A friction disc made of a soft composite, 5 mm thick at its centre, has to turn with a motor shaft yet float along it by about 0.1 mm, and this part joins the two with a brake torque of 30 N m. The shaft's seat is 20 mm across and 20 mm long between a 24 mm shoulder and a circlip, with a 6 x 6 x 18 key whose top lies 12.5 mm from the axis. The part turns inside a fixed ring with a 50 mm bore, and 3,000 are needed a year.

The composite is the weak partner, so the torque is spread over many teeth. A spline of module 1.5 with 26 teeth has a 39 mm pitch circle, where 30 N m is 1,540 N. Over 26 teeth, 5 mm of disc and 3.1 mm of depth, that is under 4 MPa if all teeth bear.

The teeth are 42 mm over their tips, which leaves 4 mm to the ring. They run the full 20 mm, so they can be hobbed straight through on a turned blank and the disc slides on from either end.

The key is loaded harder: 3,000 N on 12 mm of straight length and 2.5 mm of height gives 100 MPa, which C45 takes without hardening. The broached keyway reaches 12.8 mm from the axis and leaves about 4.5 mm between its corners and the tooth roots.

The part in build123d (millimetres):

```python
"""Brake hub."""

import functools
import math
from build123d import *

LEAD_IN = 0.5  # on the bore, at the end that meets the shaft's shoulder
HUB_SEAT_D = 20
SPLINE_MODULE = 1.5
SPLINE_TEETH = 26
HUB_L = 20
HUB_KEY = (6, 6, 18)
HUB_KEYWAY = 12.8


def turned(point, angle):
    """The point turned about the axis."""
    c, s = math.cos(math.radians(angle)), math.sin(math.radians(angle))
    return (point[0] * c - point[1] * s, point[0] * s + point[1] * c)


def half_section(points):
    """A section to revolve, from (diameter, z) or (diameter, z, corner radius)."""
    with BuildSketch() as s:
        Polygon(*[(p[0] / 2, p[1]) for p in points], align=None)
        for d, z, r in (p for p in points if len(p) == 3):
            fillet(s.vertices().sort_by_distance((d / 2, z, 0))[0], r)
    return Plane.XZ * s.sketch


def spin(points, mode=Mode.ADD):
    revolve(half_section(points), Axis.Z, mode=mode)


@functools.cache
def spline_outline(play=0):
    """Involute teeth of 20 degrees, the first on +x; play moves each flank out by as much, and tip and root by three times that."""
    pitch = SPLINE_MODULE * SPLINE_TEETH / 2
    base, root, tip = pitch * math.cos(math.radians(20)), pitch - 1.25 * SPLINE_MODULE + 3 * play, pitch + SPLINE_MODULE + 3 * play
    involute = lambda r: math.tan(math.acos(base / r)) - math.acos(base / r)
    half = lambda r: 90 / SPLINE_TEETH + math.degrees(involute(pitch) - involute(r) + play / base)
    with BuildSketch() as s:
        with BuildLine():
            for k in range(SPLINE_TEETH):
                at = lambda r, angle: turned((r, 0), 360 * k / SPLINE_TEETH + angle)
                for side in (-1, 1):
                    Line(at(root, side * half(base)), at(base, side * half(base)))
                    ThreePointArc(*[at(r, side * half(r)) for r in (base, pitch, tip)])
                ThreePointArc(*[at(tip, side * half(tip)) for side in (-1, 0, 1)])
                ThreePointArc(*[at(root, a) for a in (half(base), 180 / SPLINE_TEETH, 360 / SPLINE_TEETH - half(base))])
        make_face()
    return s.sketch


HUB_BORE = [(HUB_SEAT_D + 2 * LEAD_IN, HUB_L), (HUB_SEAT_D, HUB_L - LEAD_IN), (HUB_SEAT_D, 0)]

with BuildPart() as p:
    extrude(spline_outline(), HUB_L, dir=(0, 0, 1))
    spin([(0, HUB_L), *HUB_BORE, (0, 0)], Mode.SUBTRACT)
    Box(HUB_KEYWAY, HUB_KEY[0], HUB_L, align=(Align.MIN, Align.CENTER, Align.MIN), mode=Mode.SUBTRACT)

result = p.part
```
